Two of a small drone's four rotors turn clockwise, seen from above, and this is their propeller. Datum: the top face of the upper bearing on the rotor's axis, z up.

- The 2 mm shaft ends at z = 8.3 with a 0.3 mm chamfer. A flat 0.3 mm deep starts at z = 2.8. A 1.3 mm cross hole at z = 4.3, square to the flat, takes a 1.2 mm screw.
- The bearing's inner ring is 2.8 mm across. Leave 0.2 mm of end play above it.
- The neighbouring rotors' axes are 151 mm away.
- A motor hood rises to z = 0.5, out to 18 mm from the axis. Nothing may stand above z = 17.3.
- Lift is 0.35 N at 5,200 rpm and 0.6 N at 6,850 rpm.
- The owner replaces it with a small screwdriver.
- A propeller of the opposite hand must fit the same shaft.
- 100,000 a year.

Low power asks for a large disc. At 131 mm across, this one leaves 20 mm to an equal neighbour. Each blade is 18.4 mm wide near the root and 10.8 at the tip. Its pitch, taken from edge to edge, falls from about 19 degrees to 10, because the tip moves faster; the program's 15.5 and 11 are the slopes on the blade's axis. It thins from 1.6 mm to about 1.15, with edges of about 0.7 mm, where the outline trims the program's 0.55 mm ones away. ABS moulds well at that thickness and bends a little before it breaks.

A hub of about 5.6 mm lifts the blades well over the motor hood. It ends in a 2.8 mm nose that faces only the bearing's inner ring.

In the bore, a flat sets the angle and a cone stops on the shaft's chamfer. Pushed home, the cross holes meet and one screw holds it.

The shape is a mirror image of the anticlockwise propeller. Flat and screw are symmetrical about the mirror plane, so both hands fit one shaft. But a wrong one pushes down and flips the drone at take-off. So the letters CW stand on top of each blade near the root, 3 mm high and 0.2 mm proud, and the owner can match the old propeller. The anticlockwise propeller's designer is asked for CCW at the same size.

The part in CadQuery (millimetres):

```python
"""Propeller CW. The brief's datum, the top face of the upper bearing, is at z = 52.7 here (TOWER_TOP)."""

import math
import cadquery as cq

SIDES = (1, -1)
SHAFT_D = 2
SHAFT_TOP = 61
SHAFT_CHAMFER, SHAFT_FLAT, SHAFT_FLAT_Z = 0.3, 0.3, 55.5
INNER_RING = 2.8
END_PLAY = 0.2
TOWER_TOP = 52.7
PROP_R, LEAD_EDGE, TIP_EDGES, TRAIL_CORNER, ROOT_END, TIP_CORNER = 65.5, 6.4, (5.9, -4.9), (12.5, -12), 5, 2.6
BLADE = [(0, -9, 9, 66.5, 0, 0.016, 1.6), (12, -13.5, 7.4, 65.5, 15.5, 0.013, 1.6), (40, -9.5, 7.2, 65.3, 13, 0.016, 1.35),
         (67, -5.7, 6.8, 64.6, 11, 0.02, 1.15)]
BLADE_EDGE = 0.55
HUB_D, HUB_BOTTOM, HUB_VENT, CROSS_SCREW_Z = 5.6, 53.3, 1.5, 57
CROSS_SCREW_SEAT = 2.3
CROSS_SCREW_WELL = 2.6
TINY_PILOT = 0.95
MARK_AT, MARK_PROUD = (16, 2), 0.2  # the middle of the letters on each blade, and their height above it


def tan(degrees):
    return math.tan(math.radians(degrees))


def between(rows, x):
    """The row at x, on curves that pass through the given rows and never overshoot them."""
    steps = [b[0] - a[0] for a, b in zip(rows, rows[1:])]
    rates = [[(v - u) / h for u, v in zip(a, b)] for a, b, h in zip(rows, rows[1:], steps)]
    slopes = [rates[0], *([2 * p * q / (p + q) if p * q > 0 else 0 for p, q in zip(a, b)] for a, b in zip(rates, rates[1:])), rates[-1]]
    k = max(min(sum(r[0] <= x for r in rows), len(steps)) - 1, 0)
    t, h = (x - rows[k][0]) / steps[k], steps[k]
    return [(1 + 2 * t) * (1 - t) ** 2 * a + t * (1 - t) ** 2 * h * p + t * t * (3 - 2 * t) * b + t * t * (t - 1) * h * q
            for a, b, p, q in zip(rows[k], rows[k + 1], slopes[k], slopes[k + 1])]


def even(rows, count):
    return [between(rows, rows[0][0] + k * (rows[-1][0] - rows[0][0]) / (count - 1)) for k in range(count)]


def blade_rows():
    """Both blades from tip to tip, for a rotor that turns anticlockwise."""
    other = [(-r, -lead, -trail, z, -pitch, camber, thick) for r, trail, lead, z, pitch, camber, thick in BLADE[:0:-1]]
    return even(other + BLADE, 23)


def camber_line(row, y, lift=0):
    r, _, _, z, pitch, camber, _ = row
    return cq.Vector(r, y, z + y * tan(pitch) - camber * y ** 2 + lift)


def blade_section(row):
    trail, lead, thick = row[1], row[2], row[6]
    stations = [(trail + (lead - trail) * u, BLADE_EDGE + (thick - BLADE_EDGE) * 4 * u * (1 - u)) for u in (0, 0.25, 0.5, 0.75, 1)]
    back, face = ([camber_line(row, y, s * t / 2) for y, t in stations] for s in SIDES)
    return cq.Wire.assembleEdges([
        cq.Edge.makeSpline(back, parameters=list(range(5))), cq.Edge.makeLine(back[-1], face[-1]),
        cq.Edge.makeSpline(face[::-1], parameters=list(range(5))), cq.Edge.makeLine(face[0], back[0])])


def hub_bore():
    """A lead-in, a flat, and a cone that stops on the shaft's chamfer: pushed home, the hub's cross hole meets the shaft's."""
    play, nose, top = 0.03, TOWER_TOP + END_PLAY, BLADE[0][3] + 2
    radius, cone = SHAFT_D / 2 + play, SHAFT_TOP - SHAFT_CHAMFER - play
    bore = (
        cq.Workplane("XZ")
        .polyline([(0, nose), (radius + 0.1, nose), (radius, nose + 0.3), (radius, cone),
                   (HUB_VENT / 2, cone + radius - HUB_VENT / 2), (HUB_VENT / 2, top), (0, top)])
        .close()
        .revolve(360, (0, 0, 0), (0, 1, 0))
    )
    flat = SHAFT_FLAT - radius
    beside_flat = (
        cq.Workplane("YZ")
        .polyline([(-radius - 0.1, SHAFT_FLAT_Z + 0.1), (flat, SHAFT_FLAT_Z + 0.5),
                   (flat, SHAFT_TOP - 0.1), (-radius - 0.1, SHAFT_TOP - 0.1)])
        .close()
        .extrude(radius, both=True)
    )
    return bore.cut(beside_flat)


def make_propeller_ccw():
    blade = [(ROOT_END, -LEAD_EDGE), TRAIL_CORNER, (PROP_R, TIP_EDGES[1]), (PROP_R, TIP_EDGES[0]), (TRAIL_CORNER[0], LEAD_EDGE)]
    plan = (
        cq.Workplane("XY", origin=(0, 0, HUB_BOTTOM))
        .polyline(blade + [(-x, -y) for x, y in blade])
        .close()
        .extrude(20)
        .edges("|Z and (>X or <X)").fillet(TIP_CORNER)
        .edges("|Z and (>Y or <Y)").fillet(0.8)
        .edges("|Z")
        .edges(cq.selectors.BoxSelector((-ROOT_END - 0.1, -LEAD_EDGE - 0.1, HUB_BOTTOM), (ROOT_END + 0.1, LEAD_EDGE + 0.1, HUB_BOTTOM + 20)))
        .fillet(4)
    )
    blades = cq.Workplane(obj=cq.Solid.makeLoft([blade_section(row) for row in blade_rows()])).intersect(plan)

    nose, hub_top, hub_r = TOWER_TOP + END_PLAY, BLADE[0][3] - 0.1, (HUB_D - 0.1) / 2
    hub = (
        cq.Workplane("XZ")
        .polyline([(0, nose), (INNER_RING / 2, nose), (INNER_RING / 2, HUB_BOTTOM), (hub_r, HUB_BOTTOM),
                   (hub_r + (hub_top - HUB_BOTTOM) * tan(0.6), hub_top), (0, hub_top)])
        .close()
        .revolve(360, (0, 0, 0), (0, 1, 0))
    )

    # The cross screw's seat and pilot
    pilot = cq.Workplane("XZ", origin=(0, 0, CROSS_SCREW_Z)).circle(TINY_PILOT / 2).extrude(HUB_D, both=True)
    seat = cq.Workplane("XZ", origin=(0, CROSS_SCREW_SEAT, CROSS_SCREW_Z)).circle(CROSS_SCREW_WELL / 2).extrude(-1)
    return blades.union(hub).cut(hub_bore()).cut(pilot).cut(seat)


def hand_mark(propeller):
    """The letters CW on both blades, 3 high. They are cut from a raised copy of the propeller, so that they follow the blades' top."""
    x, y = MARK_AT
    letter_c = (
        cq.Workplane("XY", origin=(x - 2.3, y, HUB_BOTTOM))
        .placeSketch(cq.Sketch().circle(1.5).circle(0.9, mode="s").push([(1, 0)]).rect(2, 1.6, mode="s"))
        .extrude(20)
    )
    letter_w = (
        cq.Workplane("XY", origin=(x + 1.5, y, HUB_BOTTOM))
        .polyline([(-1.9, 1.5), (-1.1, -1.5), (-0.5, -1.5), (0, 0.375), (0.5, -1.5), (1.1, -1.5), (1.9, 1.5),
                   (1.3, 1.5), (0.8, -0.375), (0.3, 1.5), (-0.3, 1.5), (-0.8, -0.375), (-1.3, 1.5)])
        .close()
        .extrude(20)
    )
    letters = letter_c.union(letter_w)
    letters = letters.union(letters.rotate((0, 0, 0), (0, 0, 1), 180))
    return letters.intersect(propeller.translate((0, 0, MARK_PROUD)))


propeller = make_propeller_ccw().mirror("YZ")
result = propeller.union(hand_mark(propeller))  # after the mirroring, so that the letters read the right way round
```
